A robot carries a MIG gun on a sloping bracket, and this piece grips the gun there. After a gun change the wire tip must return to the same place.

Datum: the gun's axis and the face of its collar. Below the collar the body is 30 mm across; the collar is 41 mm, with a keyway for a 4 mm pin, 19 mm from the axis on the bracket's side. The bracket's face leans 45° to the axis, nearer to it toward the nozzle. Its holes lie in one line across the slope, 33.9 mm from the axis and 13.1 mm below the collar: two for M5 at ±10 mm, and two for 4 mm dowels at ±18 mm, one of them a slot. The bracket is 8 mm thick.

The gun weighs 0.7 kg, and its hose may pull 50 N sideways, 74 mm above the collar. 300 a year.

The gun needs an even grip that opens with one screw, so this is a split ring on a foot, milled from 6061-T6 and slit last. The ring is 22 mm high and 46 mm wide, with 8 mm of wall beside the 30 mm bore. A 2 mm slit runs out between two lugs, and one M5 × 20 pulls them together. On the head's side the fillet at the lug's root is only 3 mm. It starts 4.8 mm from the screw's axis, so the 8.5 mm head lies flat. An 11 mm fillet, as on the other lug, would start 1.4 mm from the axis and stand 0.4 mm high under the head's edge.

The foot is cut at 45° to lie flat on the bracket. It has two M5 threads, 9.5 mm deep, and two 4 mm dowels pressed in 6.5 mm. The dowels place the clamp, so the screws only hold it. If they took all of the hose's 50 N × 87 mm = 4.4 N m, that would be about 120 N on each dowel over their 36 mm.

The gun's collar rests on the top face, which sets its height. A third dowel there enters the keyway and sets its angle, so a new gun points the same way.

CAD program (FreeCAD, mm):

```python
"""Torch clamp. The origin is on the gun's axis at half the ring's height, 11 mm below the gun's collar; z points up to the collar, x to the bracket."""

import math

import FreeCAD as App
import Part
from FreeCAD import Vector

CLEAR = {2.5: 2.9, 3: 3.4, 4: 4.5, 5: 5.5, 6: 6.6, 8: 9, 12: 13, 16: 17}
SMALL_DOWEL = (4, 10)
DOWEL_SEAT = 6.5
BRACKET_T = 8
GUN_D = 30
CLAMP_H, CLAMP_D, CLAMP_TAIL, CLAMP_LUG, CLAMP_SLIT, CLAMP_SLANT = 22, 46, 36, 35, 2, 45
GUN_KEY_R = 19


def outline(*corners):
    """A face through corners (u, v); a third entry is the radius that rounds that corner."""
    points = [Vector(c[0], c[1], 0) for c in corners]
    edges, ends = [], []
    for i, corner in enumerate(corners):
        p = points[i]
        if len(corner) == 3:
            radius = corner[2]
            a = (points[i - 1] - p).normalize()
            b = (points[(i + 1) % len(points)] - p).normalize()
            half = a.getAngle(b) / 2
            reach = radius / math.tan(half)
            middle = p + (a + b).normalize() * (radius / math.sin(half) - radius)
            ends.append((p + a * reach, middle, p + b * reach))
        else:
            ends.append((p, None, p))
    for i, (start, middle, end) in enumerate(ends):
        edges.append(Part.LineSegment(ends[i - 1][2], start).toShape())
        if middle is not None:
            edges.append(Part.Arc(start, middle, end).toShape())
    return Part.Face(Part.Wire(edges))


BRACKET_SLOPE = App.Placement(Vector(CLAMP_TAIL, 0, 0), App.Rotation(Vector(0, 1, 0), -CLAMP_SLANT))  # on the arm's upper face, -x down the slope
SLOPE_NORMAL = BRACKET_SLOPE.Rotation.multVec(Vector(0, 0, 1))
CLAMP_SCREWS = [BRACKET_SLOPE.multVec(Vector(-3, y, -BRACKET_T)) for y in (-10, 10)]
CLAMP_DOWELS = [BRACKET_SLOPE.multVec(Vector(-3, y, 0)) for y in (-18, 18)]
CLAMP_PINS = [*[(seat, SLOPE_NORMAL) for seat in CLAMP_DOWELS], (Vector(GUN_KEY_R, 0, CLAMP_H / 2), Vector(0, 0, -1))]  # the last one keys the gun
PINCH_SCREW = Vector(6 - CLAMP_LUG, -10, 0)


def torch_clamp_plan():
    r, tail = CLAMP_D / 2, CLAMP_TAIL + CLAMP_H / 2 - 2
    # The fillet beside the pinch screw's head is small, so that the head lies flat
    return outline((tail, -r), (tail, r), (-10, r, 18), (-r, 10, 11), (-CLAMP_LUG, 10, 2), (-CLAMP_LUG, -10, 2), (-r, -10, 3), (-10, -r, 18))


clamp = torch_clamp_plan().translated(Vector(0, 0, -CLAMP_H / 2)).extrude(Vector(0, 0, CLAMP_H))
clamp = clamp.cut(Part.makeCylinder(GUN_D / 2, CLAMP_H + 2, Vector(0, 0, -CLAMP_H / 2 - 1)))
clamp = clamp.cut(Part.makeBox(CLAMP_LUG, CLAMP_SLIT, CLAMP_H, Vector(-CLAMP_LUG, -CLAMP_SLIT / 2, -CLAMP_H / 2)))

# The tail ends on the bracket's slope
below = Part.makeBox(80, 80, 40, Vector(-40, -40, -40))
below.Placement = BRACKET_SLOPE
clamp = clamp.cut(below)

for seat in CLAMP_SCREWS:
    clamp = clamp.cut(Part.makeCylinder(2.5, BRACKET_T + 9.5, seat, SLOPE_NORMAL))
for seat, direction in CLAMP_PINS:
    clamp = clamp.cut(Part.makeCylinder(SMALL_DOWEL[0] / 2, DOWEL_SEAT, seat, direction))
clamp = clamp.cut(Part.makeCylinder(CLEAR[5] / 2, 10, PINCH_SCREW, Vector(0, 1, 0)))
clamp = clamp.cut(Part.makeCylinder(2.5, 20, PINCH_SCREW, Vector(0, 1, 0)))

result = clamp
Part.show(result)
```
